- This part joins a robot's upright column to the deck below it.
- Datum: the column's axis, on the deck's top face; y points to the rear.
- Above: steel box section 40 × 40 × 3 mm, standing square on the part.
- Below: a 6 mm steel deck with four M6 threads on a 90 mm square, and a 30 mm hole on the axis.
- A cable grommet for a 30 mm hole reaches 4 mm above the deck; eight leads rise through it into the column.
- Worst load: a forward bending moment of 215 N m, when someone leans on the trays.
- Room: modules begin at x = ±78, and an upright panel at y = +66.
- The column must come off for repair.
- Yearly need: 300, indoors.

A flat plate does this job, laser cut from 6 mm S235. It welds readily to the column and is powder coated with it.

The plate is 120 mm square, which leaves 6 mm to the panel behind. Its four 6.6 mm holes match the deck's M6 threads, and their heads stay well clear of the column's weld. The 30 mm centre hole continues the deck's, so the grommet's end sits in it, and it stays inside the column's 34 mm bore.

Under 215 N m the plate heels on its front edge, 105 mm from the rear screws. They pull with 2,050 N together. The front edge is pushed up as hard, 40 mm from the column's front face: 82 N m on 120 × 6² / 6 = 720 mm³ is 114 MPa, under half of the 235 MPa yield. The corners are rounded to 12 mm.

The part in CadQuery (millimetres):

```python
"""Column foot."""

import cadquery as cq

LOOM_HOLE = 30
FOOT, FOOT_HOLES, FRAME_T = 120, 90, 6
CLEAR = {3: 3.4, 4: 4.5, 5: 5.5, 6: 6.6, 8: 9}


result = (
    cq.Workplane("XY")
    .rect(FOOT, FOOT)
    .extrude(FRAME_T)
    .edges("|Z")
    .fillet(12)
    .cut(
        cq.Workplane("XY")
        .rarray(FOOT_HOLES, FOOT_HOLES, 2, 2)
        .circle(CLEAR[6] / 2)
        .extrude(FRAME_T)
    )
    .cut(cq.Workplane("XY").circle(LOOM_HOLE / 2).extrude(FRAME_T))
)
```
